Four of these levers raise the load in a rack-lifting robot; one pattern must serve all four places, 8,000 a year. The datum is the shaft's axis and the lever's middle plane.

The lever sits on a 40 mm shaft, between a shoulder and a circlip 60 mm apart, with a 12 x 8 x 45 mm key. A 20 mm pin, 80 mm from the axis, drives a lifting link that runs 19 mm to one side and presses back with up to 6 kN. At right angles to it, also 80 mm out, a 25 mm pin takes the rods that turn the levers. On the driven lever, one rod pushes with 12 kN, 27 mm to one side of the middle plane, and another takes off about 6 kN, 24 mm to the other side.

Both pins are pressed in. The lever rocks 44 degrees for every lift, all day.

The offset rods decide this part. They twist the driven arm with 12 x 27 + 6 x 24 = 468 Nm. At 26 mm thick, that arm sees about 55 MPa of shear next to its eye; at 14 mm it would see three times as much. The lifting arm has a far smaller twist, 6 x 19 = 114 Nm, so there 14 mm is enough.

Repeated load and this volume suit a drop forging in 42CrMo4. It parts in the middle plane, with 6 degrees of draft, and both arms taper from hub to eye. A 25 mm radius joins them in the inner corner.

The hub fills the 60 mm on the shaft. The eyes are 20 and 30 mm wide, to grip their pressed pins. All three bores are made in one set-up, which keeps them parallel and both eyes 80 mm from the shaft; the keyway is broached afterwards.

The part in OpenSCAD (millimetres):

```openscad
/* Bell crank. Lifting arm along x, tie arm along y. */

$fn = 96;
eps = 0.01;

LEAD = 0.5;  // lead-in of every seat
LEVER = 80;
SHAFT_D = 40;
LEVER_T = 20;
LEVER_HUB = 60;
PIN_D = 20;
ROD_PIN = 25;
TIE_EYE_T = 30;
KEY_W = 12;
KEY_HUB = 3.3;

LEVER_EYES = [[LEVER, 0], [0, LEVER]];
LEVER_BOSS_D = 38;
LEVER_HUB_D = 66;
LIFT_ARM_T = 14;
TIE_ARM_T = 26;  // the tie arm is the thicker, as the rods on its two sides twist it
ARM_RAMP = 12;
LEVER_RIM = 3.5;
ARM_FILLET = 25;  // between the two arms

thin = LIFT_ARM_T / 2;
thick = TIE_ARM_T / 2;
lean = tan(6);
root = LEVER_HUB_D / 2 + LEVER_RIM;
tip = LEVER_BOSS_D / 2 + LEVER_RIM;
slant = acos((root - tip) / LEVER);

function unit(v) = v / norm(v);

// Arc that rounds corner b on the way from a to c.
function rounded(a, b, c, r, steps = 12) =
    let (
        u = unit(a - b),
        v = unit(c - b),
        half = acos(u * v) / 2,
        centre = b + unit(u + v) * r / sin(half),
        start = b + u * r / tan(half) - centre,
        first = atan2(start[1], start[0]),
        sweep = sign(cross(-u, v)) * (180 - 2 * half)
    )
    [for (i = [0 : steps])
        let (angle = first + sweep * i / steps)
        centre + r * [cos(angle), sin(angle)]];

// Bore with a lead-in at both ends, centred on the middle plane.
module seat(diameter, length) {
    cylinder(d = diameter, h = length + 2 * eps, center = true);
    for (side = [0, 1])
        mirror([0, 0, side])
            translate([0, 0, length / 2 - LEAD])
                cylinder(r1 = diameter / 2, r2 = diameter / 2 + LEAD + eps, h = LEAD + eps);
}

module drafted_disc(radius) {
    cylinder(r1 = radius, r2 = radius - lean * thick, h = thick);
}

// Fills the corner between the arms; its hollow side widens with the draft.
module arm_fillet() {
    middle = (root + ARM_FILLET) / (cos(slant) + sin(slant)) * [1, 1];
    reach = ARM_FILLET + 2;
    difference() {
        linear_extrude(thick)
            polygon([
                [0, 0],
                middle - reach * [cos(slant), sin(slant)],
                middle,
                middle - reach * [sin(slant), cos(slant)]
            ]);
        translate([middle[0], middle[1], -eps])
            cylinder(
                r1 = ARM_FILLET - lean * eps,
                r2 = ARM_FILLET + lean * (thick + eps),
                h = thick + 2 * eps
            );
    }
}

// Everything above the thinner lifting arm and its ramp.
module ramp_cut() {
    ramp_top = [root - eps * ARM_RAMP / (thick - thin), thick + eps];
    far = [2 * LEVER, thin];
    rotate([90, 0, 0])
        linear_extrude(2 * LEVER, center = true)
            polygon(concat(
                [ramp_top],
                rounded(ramp_top, [root + ARM_RAMP, thin], far, 20),
                [far, [2 * LEVER, thick + eps]]
            ));
}

module boss(diameter, web, top) {
    r = diameter / 2;
    foot = [r + 2, web];
    rim = [r - lean * (top - web), top];
    rotate_extrude()
        polygon(concat(
            [[0, 0], [r + 2, 0], foot],
            rounded(foot, [r, web], rim, 2.1),
            [rim, [0, top]]
        ));
}

module half_forging() {
    difference() {
        union() {
            for (eye = LEVER_EYES)
                hull() {
                    drafted_disc(root);
                    translate(eye) drafted_disc(tip);
                }
            arm_fillet();
        }
        ramp_cut();
    }
    boss(LEVER_HUB_D, thick, LEVER_HUB / 2);
    translate(LEVER_EYES[0]) boss(LEVER_BOSS_D, thin, LEVER_T / 2);
    translate(LEVER_EYES[1]) boss(LEVER_BOSS_D, thick, TIE_EYE_T / 2);
}

// Parted in its middle plane, with 6 degrees of draft.
module bell_crank_forging() {
    for (side = [0, 1])
        mirror([0, 0, side]) half_forging();
}

difference() {
    bell_crank_forging();
    seat(SHAFT_D, LEVER_HUB);
    translate(LEVER_EYES[0]) seat(PIN_D, LEVER_T);
    translate(LEVER_EYES[1]) seat(ROD_PIN, TIE_EYE_T);
    translate([0, -KEY_W / 2, -LEVER_HUB])
        cube([SHAFT_D / 2 + KEY_HUB, KEY_W, 2 * LEVER_HUB]);
}
```
